Two of these side plates, with strips between them, form a hollow link of a robot arm. Each link needs a left and a right one, so 160 plates a year.

- Datum: the top pivot axis and the link's middle plane. The bottom pivot is 880 mm below.
- Top: a beam with a hub 126 mm long swings inside the link's fork and sweeps 145 mm round the axis. Bosses of 70 mm diameter hold its shaft, from 65 to 90 mm on one side and from 66 to 90 mm on the other.
- Bottom: a hub of 80 mm diameter passes through the link, which must fit between two other links 130 mm apart.
- Load: up to 900 N m of twist, to and fro, at every start and stop of the robot.
- The link moves all day, so its mass counts. People touch it during service.

The top must be wide and the bottom narrow, so the plate is joggled: its outer face lies 90 mm from the middle at the fork and 58 mm below it. The step begins about 190 mm from the top axis, beyond the swinging beam, and rises at 28°.

I use 3 mm S235, laser-cut and folded. In the closed box of 116 x 135 mm, 900 N m gives 900,000 / (2 x 113 x 132 x 3) = 10 MPa of shear, so thicker sheet would only add mass. The joggle is where the twist works on the seams. Both bends therefore have a 100 mm radius, made in four strokes each.

Both ends are rounded to 67.5 mm about their pivots. The holes, 70.2 and 80.2 mm, let boss and hub slip in for welding. The outline's edges are broken by 0.3 mm for the hands.

CAD program (CadQuery, mm):

```python
"""Side plate of the link. x runs down from the top pivot axis, z outward from the link's middle plane."""

import math
import cadquery as cq


def polar(r, angle, about=(0, 0)):
    return about[0] + r * math.cos(math.radians(angle)), about[1] + r * math.sin(math.radians(angle))


WELD_GAP = 0.2  # round a boss in a laser-cut hole
SHEET_BREAK = 0.3
RATIO = 5
REAR_UPRIGHT = 1100
KNEE = REAR_UPRIGHT // RATIO
FRONT_UPRIGHT = REAR_UPRIGHT - KNEE
FORK_OUT = 90
BOSS_D = 70
PIVOT_HUB_D = 80
WALL = 3
JOGGLE_R = 100
UPRIGHT_R, UPRIGHT_HALF = 67.5, 58
JOGGLE_AT, JOGGLE_ANGLE = 215, 28
JOGGLE_END = JOGGLE_AT + (FORK_OUT - UPRIGHT_HALF) / math.tan(math.radians(JOGGLE_ANGLE))


def upright_outline(length):
    return cq.Workplane("XY", origin=(length / 2, 0, 0)).slot2D(length + 2 * UPRIGHT_R, 2 * UPRIGHT_R)


def side_section(length):
    """The section of the joggled sheet, run past both ends of the outline that trims it."""
    r, outer_r = JOGGLE_R, JOGGLE_R + WALL
    half = JOGGLE_ANGLE / 2
    setback = math.tan(math.radians(half))
    low = (JOGGLE_END + r * setback, UPRIGHT_HALF + r)  # bend centres
    high = (JOGGLE_AT - outer_r * setback, FORK_OUT - outer_r)
    top, bottom = -2 * UPRIGHT_R, length + 2 * UPRIGHT_R
    return (
        cq.Workplane("XZ")
        # outer face
        .moveTo(bottom, UPRIGHT_HALF)
        .lineTo(*polar(r, -90, low))
        .threePointArc(polar(r, -90 - half, low), polar(r, -90 - JOGGLE_ANGLE, low))
        .lineTo(*polar(outer_r, 90 - JOGGLE_ANGLE, high))
        .threePointArc(polar(outer_r, 90 - half, high), polar(outer_r, 90, high))
        .lineTo(top, FORK_OUT)
        # inner face
        .lineTo(top, FORK_OUT - WALL)
        .lineTo(*polar(r, 90, high))
        .threePointArc(polar(r, 90 - half, high), polar(r, 90 - JOGGLE_ANGLE, high))
        .lineTo(*polar(outer_r, -90 - JOGGLE_ANGLE, low))
        .threePointArc(polar(outer_r, -90 - half, low), polar(outer_r, -90, low))
        .lineTo(bottom, UPRIGHT_HALF - WALL)
        .close()
    )


length = FRONT_UPRIGHT

side = (
    side_section(length)
    .extrude(2 * UPRIGHT_R, both=True)
    .intersect(upright_outline(length).extrude(FORK_OUT))
)

# both sides of the sheet's cut faces
side = side.faces("<X or >X or <Y or >Y").edges("not |Z").chamfer(SHEET_BREAK)

side = (
    side.copyWorkplane(cq.Workplane("XY", origin=(0, 0, FORK_OUT)))
    .pushPoints([(0, 0)])
    .hole(BOSS_D + WELD_GAP)
    .pushPoints([(length, 0)])
    .hole(PIVOT_HUB_D + WELD_GAP)
)

result = side
```
